This clip grips one blade of an NH00 fuse and carries 160 A from it to a terminal bar. Measured from the clip's underside, the 6 mm thick blade comes in from the front until its edges lie 11 and 26 mm up; it overlaps the clip by only 6 to 8 mm lengthwise. The empty clip must stand 3 to 5 mm open. The bar's tongue, 14 mm wide, 4 mm thick and 11.7 mm long, is welded onto the clip's floor, and a separate steel spring wraps the clip from below and presses behind each jaw with about 45 N. The blade arrives through a slot 6.8 mm wide and may ride on either side of it; pulling it out can load the clip with 125 N. Clip and spring share a space 24 mm wide. Yearly need: 300,000.

Current comes first, so the clip is hard copper strip, 2 mm thick and 11.5 mm wide. Its two jaws together have 46 mm², or 3.5 A/mm². At 300,000 a year it is cut from slit strip and bent on a multi-slide, then silvered after welding.

The floor is flat over 14 mm to take the tongue. It lies under the tongue, so pulling the blade presses the weld together. From there the jaws lean in by 20.5 degrees to rounded crowns 5 mm apart, and a 6 mm blade spreads each by about 0.5 mm. The crowns stand 21.5 mm up, so the blade passes them by 10.5 mm.

The clip is drawn as its spring holds it, but is bent wider: from this shape, a blade would strain the copper to its yield. Flexing a jaw 0.5 mm from rest takes about 95 N at the crown, 20.5 mm above the middle of the floor: 95 × 20.5 / (11.5 × 2² / 6) = 254 MPa, where hard copper yields at about 250. Each jaw is therefore formed 0.7 degrees wider, leaning in by 19.8 degrees with the crowns 5.4 mm apart. The spring closes them to 5 mm, and a blade then flexes the copper only 0.3 mm from rest, at about 150 MPa.

Above the crowns the tips flare out to a 9.1 mm mouth. That is wider than the 6.8 mm slot, so a blade that rides on one side still enters. The clip is 21.2 mm wide, which leaves room for the spring.

The part in CadQuery (millimetres):

```python
"""Contact, drawn as its spring holds it; the jaws are formed 0.7 degrees wider."""

import math

import cadquery as cq

COPPER_T, COPPER_R, JAW_W, JAW_FOOT = 2, 1.6, 11.5, 7
JAW_LEGS = [(JAW_FOOT, 110.5), (15.9, -51.5, 5), (2.1, 0)]  # straight length, then the bend after it; the tips flare wider than the slot that the blade comes through


def strip_face(legs, t, r, rise):
    """Lists the points along one face of a bent strip: its start, then each leg's end and the middle and end of its bend."""
    x, y, way = 0, rise, 0
    points = [(x, y)]
    for length, angle, *own in legs:
        x, y = x + length * math.cos(way), y + length * math.sin(way)
        points.append((x, y))
        if angle:
            radius = (own[0] if own else r) + (t - rise if angle > 0 else rise)
            swing = math.copysign(radius, angle)
            cx, cy = x - swing * math.sin(way), y + swing * math.cos(way)
            for turn in (way + math.radians(angle / 2), way + math.radians(angle)):
                x, y = cx + swing * math.sin(turn), cy - swing * math.cos(turn)
                points.append((x, y))
            way = turn
    return points


def strip(legs, t, r):
    """Sketches the section of a bent strip, whose underside starts at the origin; a leg's third number is its own bend radius."""
    under, top = (strip_face(legs, t, r, rise) for rise in (0, t))
    section = cq.Workplane("XZ").moveTo(*top[0])
    for path in (under, top[::-1]):
        section = section.lineTo(*path[0]).lineTo(*path[1])
        for middle, end, leg_end in zip(path[2::3], path[3::3], path[4::3]):
            section = section.threePointArc(middle, end).lineTo(*leg_end)
    return section.close()


contact = strip(JAW_LEGS, COPPER_T, COPPER_R).extrude(-JAW_W).mirror("YZ", union=True)

result = contact
```
